- Middle layer of a bar that spreads cleaning liquid along a transducer head, 0.5 to 3 L/min at up to 0.5 bar.
- Axes: x along the head's flank, y out from it, z up from the lower plate (mm). The flank is the plane y 0.
- Lower plate: a tongue 1.8 high fills x 6 to 141.1, y 4.4 to 15.8. Jets, 18 mm² in all, open through it from x 7 to 138.
- Six posts, 9 across, rise from the tongue at y 10.5, from x 12.3 at 24.5 pitch. They pass up into the upper plate and pull both plates together, about 125 N each.
- Upper plate: underside at z 13; liquid enters at (73.55, 10.5) from a 5 bore. Round it the underside has a recess 12.6 across and 1.15 deep, which holds the inlet's sealing ring, 9.5 inside; the ring needs a flat face below it.
- Every joint is sealed with 1.5 cord.
- Pure water, dilute ammonia and peroxide, 15 to 60 °C; opened for cleaning.
- Quantity: 120 a year.

This layer is only squeezed and carries no threads, so it can be PTFE, the most inert choice. PTFE can't be injected, so it is milled from bar: the holes from one side, the channel from the other.

The channel is 135.5 x 11.8 mm, 0.2 mm larger than the tongue all round, and 9.2 mm deep. Above the tongue 7.4 mm remains. Beside a post that leaves 2.8 x 7.4 = 21 mm², while each half of the channel feeds only about 9 mm² of jets, so they should share the flow nearly evenly.

Round the channel's mouth runs a step 2 mm wide and 1.15 mm deep. The tongue forms its inner wall, and the cord is squeezed 23%.

Posts pass through 9.3 mm holes. At the top these widen to 11.3 mm for 2.1 mm, which squeezes a ring on each post by the same share. The inlet is a plain 6 mm hole. The inner face stands 0.2 mm off the flank.

CAD program (build123d, mm):

```python
"""Manifold body."""

from build123d import *

LEAD_IN = 0.3
HOUSING_H = 13
GLAND_W = 2
GLAND_H = 1.15
BODY_X, BODY_Y, BODY_R, BODY_INNER_R = (2.3, 144.8), (0.2, 19.2), 5, 1.5
SCREW_X, SCREW_Y, SCREW_PITCH, SCREW_N = 12.3, 10.5, 24.5, 6
CHANNEL_X, CHANNEL_Y, CHANNEL_H, CHANNEL_R = (5.8, 141.3), (4.2, 16), 9.2, 3
POST_HOLE_D, POST_GLAND_D, POST_GLAND_H = 9.3, 11.3, 2.1  # radial seals squeezed 23%
INLET_D = 6
SCREWS = [(SCREW_X + i * SCREW_PITCH, SCREW_Y) for i in range(SCREW_N)]
INLET = (SCREW_X + (SCREW_N - 1) * SCREW_PITCH / 2, SCREW_Y)


def bar_outline(inner_y):
    with BuildSketch() as s:
        with Locations((BODY_X[0], inner_y)):
            Rectangle(BODY_X[1] - BODY_X[0], BODY_Y[1] - inner_y, align=Align.MIN)
        fillet(s.vertices().group_by(Axis.Y)[-1], BODY_R)
        fillet(s.vertices().group_by(Axis.Y)[0], BODY_INNER_R)
    return s.sketch


def channel_outline(grow=0):
    with BuildSketch() as s:
        with Locations((sum(CHANNEL_X) / 2, sum(CHANNEL_Y) / 2)):
            RectangleRounded(CHANNEL_X[1] - CHANNEL_X[0] + 2 * grow, CHANNEL_Y[1] - CHANNEL_Y[0] + 2 * grow, CHANNEL_R + grow)
    return s.sketch


with BuildPart() as p:
    extrude(bar_outline(BODY_Y[0]), HOUSING_H)
    extrude(channel_outline(), CHANNEL_H, mode=Mode.SUBTRACT)
    extrude(channel_outline(GLAND_W), GLAND_H, mode=Mode.SUBTRACT)
    with Locations([(*at, HOUSING_H) for at in SCREWS]):
        Hole(POST_HOLE_D / 2)
        CounterSinkHole(POST_GLAND_D / 2, POST_GLAND_D / 2 + LEAD_IN, POST_GLAND_H, 90)
    with Locations((*INLET, HOUSING_H)):
        Hole(INLET_D / 2)

result = p.part
```
